A motor's rotor drives three planet gears in a wearable hip drive, and this piece joins them. The ratio is 8:1, with a fixed ring gear of 105 teeth. Positions run from the piece's inner end.

1. 0 to 5 mm: ball bearing, bore 5, pressed on.
2. 5 to 12.4 mm: the planets' space. They have 45 teeth of module 0.4 at 20 degrees, cut with a profile shift of -0.3, and their axes are 12 mm away.
3. 12.4 to 16.4 mm: ball bearing, bore 5, pressed on.
4. 16.7 to 22 mm: rotor hub, pressed on, whose 5 mm bore has two flats 4 mm apart.

Torque reaches 2.1 N m in both directions, reversing at every step the wearer takes. The gears run in grease. Supply 6,000 a year.

With the ring fixed, 8:1 asks for 105 / 7 = 15 teeth. Such a small gear has no room for a bore, so gear and shaft are one piece.

Fifteen teeth would be undercut without profile shift. A shift of +0.3 prevents that, matches the planets' -0.3 and keeps the 12 mm centre distance. It also lifts the tooth roots to 5.24 mm, just above the 5 mm shaft, so the hob runs out freely at both ends. The teeth stand up as a shoulder between the two bearings.

Each planet takes 2.1 N m / 3 mm / 3 = 233 N. The flatted end, taken as a 5 x 4 mm ellipse, sees 134 MPa of twist.

16MnCr5 is turned from each end, milled with two flats, hobbed, and case-hardened to 60 HRC: hard teeth on a tough core, for a load that reverses. Only the journals and the hub's seat with its flats are ground afterwards, as the press fits need it.

CAD program (CadQuery, mm):

```python
"""Sun shaft. Its inner end, from which the brief's positions run, lies at Z = 11.5."""

from math import acos, cos, degrees, pi, radians, sin, tan
import cadquery as cq

MODULE = 0.4
SUN = 15
SHIFT = 0.3
BACKLASH = 0.03
GEAR_Z = (16.5, 23.9)
SHAFT_D, SHAFT_FLATS, SHAFT_Z = 5, 4, (11.5, 33.5)
HUB_Z = (28.2, 34.7)


def polar(r, angle):
    return r * cos(radians(angle)), r * sin(radians(angle))


def gear_outline(plane, teeth, shift, tip, root, backlash):
    """Involute teeth of 20 degrees, the first on +X; tip and root in modules from the shifted pitch circle."""
    pitch, involute = MODULE * teeth / 2, lambda a: tan(a) - a
    base, top, bottom = pitch * cos(radians(20)), pitch + MODULE * (shift + tip), pitch + MODULE * (shift - root)
    thick = MODULE * (pi / 2 + 2 * shift * tan(radians(20))) - backlash
    half = lambda r: degrees(thick / 2 / pitch + involute(radians(20)) - involute(acos(min(base / r, 1))))
    middle, step = (base + top) / 2, 360 / teeth
    sketch = plane.moveTo(*polar(bottom, -half(base)))
    for at in (k * step for k in range(teeth)):
        sketch = (
            sketch.lineTo(*polar(base, at - half(base)))
            .threePointArc(polar(middle, at - half(middle)), polar(top, at - half(top)))
            .threePointArc(polar(top, at), polar(top, at + half(top)))
            .threePointArc(polar(middle, at + half(middle)), polar(base, at + half(base)))
            .lineTo(*polar(bottom, at + half(base)))
            .threePointArc(polar(bottom, at + step / 2), polar(bottom, at + step - half(base)))
        )
    return sketch.close()


shaft = (
    cq.Workplane("XY", origin=(0, 0, SHAFT_Z[0]))
    .circle(SHAFT_D / 2)
    .extrude(SHAFT_Z[1] - SHAFT_Z[0])
    .faces("<Z or >Z")
    .edges()
    .chamfer(0.3)
)

gear = gear_outline(
    cq.Workplane("XY", origin=(0, 0, GEAR_Z[0])), SUN, SHIFT, 1, 1.25, BACKLASH
).extrude(GEAR_Z[1] - GEAR_Z[0])

flats = (
    cq.Workplane("XY", origin=(0, 0, HUB_Z[0]))
    .pushPoints([(SHAFT_FLATS / 2 + 0.5, 0), (-SHAFT_FLATS / 2 - 0.5, 0)])
    .rect(1, 6)
    .extrude(SHAFT_Z[1] - HUB_Z[0])
)

result = shaft.union(gear).cut(flats)
```
